A mobile robot's rear castors each hang from a steel rocker. This part joins a castor to its rocker and also carries the foot of a locking strut. 200 are needed a year.

Datum: the castor's swivel axis, at the top of its mounting plate; x points outward, y to the rear.

- Castor plate: 100 (x) × 85 (y) mm, with four M8 screws from below on 80 × 60 mm. There is no room for a spanner above.
- Rocker: a steel plate on edge, 12.7 mm thick, centred at x = -17.7, whose lower edge is 6.35 mm above the datum.
- Strut lug: a steel plate on edge, 7.9 mm thick, centred at x = 21, at the same height.
- Load: up to 1.5 kN upward, when the robot's arm reaches out over this corner. The castor's wheel trails its swivel axis by 26 mm and can point any way. The locked strut then pushes the lug down with up to the same force, at x = 31.
- The part moves up and down through a floor opening of 116 × 114 mm, centred at y = 1.
- Wet floors and road dirt.

The job is a flat seat with steel welded to its top, so I use a laser-cut plate of S235. It welds readily to the rocker and the lug. Bare, it would rust on wet floors, so it is painted dark grey after welding, with the nuts' threads masked.

The rocker's height fixes the thickness at 6.35 mm, so I check that it is enough. With the wheel trailing outward, the side of the two outer screws takes half of the 1.5 kN and 26/80 of it more, about 1.24 kN, and its lever to the rocker's face is 51 mm. That is 63 N m on a section 90 mm wide, or about 105 MPa, well below the steel's 235 MPa. The strut's push, 42 mm from that face, bends the pad the other way by about as much at most.

At 104 × 90 mm the pad backs the whole castor plate and still leaves at least 6 mm to the floor opening all round. Its corners have a radius of 5 mm.

Nobody can hold a nut from above, so the four holes are 10.6 mm, for the pilots of M8 weld nuts. The nuts lie clear of both upright plates. The laser cuts the holes with the outline.

The model, in CadQuery:

```python
"""Castor pad."""

import cadquery as cq

FLOOR_T = 6.35
CASTOR_HOLES = (80, 60)
CASTOR_PAD = (104, 90, FLOOR_T)
WELD_NUT = {8: (10.5, 14, 6.5), 10: (12.5, 17, 8)}  # DIN 929: pilot, flats, height


def make_castor_pad():
    return (
        cq.Workplane("XY")
        .box(*CASTOR_PAD, centered=(True, True, False))
        .edges("|Z")
        .fillet(5)
        # For the weld nuts over a castor.
        .faces(">Z")
        .workplane(origin=(0, 0, FLOOR_T))
        .rarray(*CASTOR_HOLES, 2, 2)
        .hole(WELD_NUT[8][0] + 0.1)
    )


result = make_castor_pad()
```
